A crop-spraying drone of 67 kg stands on two skids; this is the right one, with two legs and the run between them.

Datum: on the ground under the machine's centre; x to the right as seen from the front, y to the rear, z up.

- It ends in two sockets of 25.2 mm bore and 30 mm depth. Their floors are at (182, 295, 419) and (178, -304, 313).
- Both socket axes lean 16.5 degrees off vertical, splaying outward and towards their own end of the machine, 43 degrees from x.
- An M5 bolt crosses each socket 17 mm from its floor, level and square to the splay.
- Two foam sleeves, 38 mm outside and 155 mm long, grip the run and touch the ground. To keep the machine from tipping while its arms are unfolded, their contact must reach at least y -285 and y 295.
- A bad landing can put the whole weight on one skid.
- Wet grass, fertiliser, hosing. 200 a year.

One piece of 25 x 2 mm tube does the job without a joint near the ground. If one skid takes 657 N, each leg carries 328 N. The middle of the front sleeve lies about 112 mm to the side of its socket's mouth, so the tube there sees about 328 N x 112 mm / 770 mm³ = 48 MPa. That leaves 6061-T6 a good reserve for the shock of landing.

The legs follow their socket axes straight down, and two bends join them to the run. Their radius decides the stance, because the sleeves can only sit on straight tube. At 56 mm on the centreline, the tightest I use for this tube, the bend ends 69 mm from the corner, and the sleeves reach from y -294 to 307. A wider bend would shorten that.

The tube is bent in the softer T4 temper on a mandrel, so that it does not flatten, and then aged to T6. The 5.2 mm cross holes are drilled afterwards in a jig, which sets them true to both sockets.

The model, in FreeCAD:

```python
"""Right skid. The origin is on the ground at x 235, y 0 of the brief's datum; the axes point the same way."""

import math

import FreeCAD as App
import Part
from FreeCAD import Vector

Y, Z = Vector(0, 1, 0), Vector(0, 0, 1)
REAR, FRONT = 1, -1


def polar(r, angle):
    return r * math.cos(math.radians(angle)), r * math.sin(math.radians(angle))


HINGE_X = 235
HINGE_Z = {REAR: 476, FRONT: 370}
BLOCK_BOTTOM = -33
SKID_D, SKID_WALL, SKID_BEND = 25, 2, 56  # the bend is the tightest for this tube
SLEEVE_D = 38
SKID_FOOT = {REAR: (269, 376), FRONT: (242, -363)}  # x, y in the brief's datum where the axes of leg and run meet, set for ground that slopes 4 degrees
LEG_TILT, LEG_HEADING = 16.5, 43
LEG_STEP = 16
LEG_SEAT = 8
LEG_BOLT = 25


def rounded(before, p, after, r):
    """Where the round of corner p begins, its middle and its end."""
    a, b = (before - p).normalize(), (after - p).normalize()
    half = a.getAngle(b) / 2
    return (
        p + a * (r / math.tan(half)),
        p + (a + b).normalize() * (r / math.sin(half) - r),
        p + b * (r / math.tan(half)),
    )


def leg_frame(end):
    """The leg's axis is the frame's z, pointing down the leg."""
    z = HINGE_Z[end] + BLOCK_BOTTOM - LEG_STEP
    dx, dy = polar((z - SLEEVE_D / 2) * math.tan(math.radians(LEG_TILT)), end * LEG_HEADING)
    x, y = SKID_FOOT[end]
    turn = App.Rotation(Z, end * LEG_HEADING) * App.Rotation(Y, 180 - LEG_TILT)
    return App.Placement(Vector(x - HINGE_X - dx, y - dy, z), turn)


def skid_corners():
    top = {end: leg_frame(end).multVec(Vector(0, 0, LEG_SEAT)) for end in (REAR, FRONT)}
    foot = {end: Vector(x - HINGE_X, y, SLEEVE_D / 2) for end, (x, y) in SKID_FOOT.items()}
    return [top[REAR], foot[REAR], foot[FRONT], top[FRONT]]


def skid_holes():
    hole = Part.makeCylinder(5.2 / 2, SKID_D, Vector(0, SKID_D / 2, LEG_BOLT), Vector(0, -1, 0))
    return [hole.transformed(leg_frame(end).toMatrix()) for end in (REAR, FRONT)]


corners = skid_corners()
rear = rounded(*corners[:3], SKID_BEND)
front = rounded(*corners[1:], SKID_BEND)
path = Part.Wire([
    Part.LineSegment(corners[0], rear[0]).toShape(),
    Part.Arc(*rear).toShape(),
    Part.LineSegment(rear[2], front[0]).toShape(),
    Part.Arc(*front).toShape(),
    Part.LineSegment(front[2], corners[3]).toShape(),
])


def swept(r):
    circle = Part.makeCircle(r, corners[0], corners[1] - corners[0])
    return path.makePipeShell([Part.Wire(circle)], True, False)


skid = swept(SKID_D / 2).cut(swept(SKID_D / 2 - SKID_WALL))
for hole in skid_holes():
    skid = skid.cut(hole)

result = skid
Part.show(result)
```
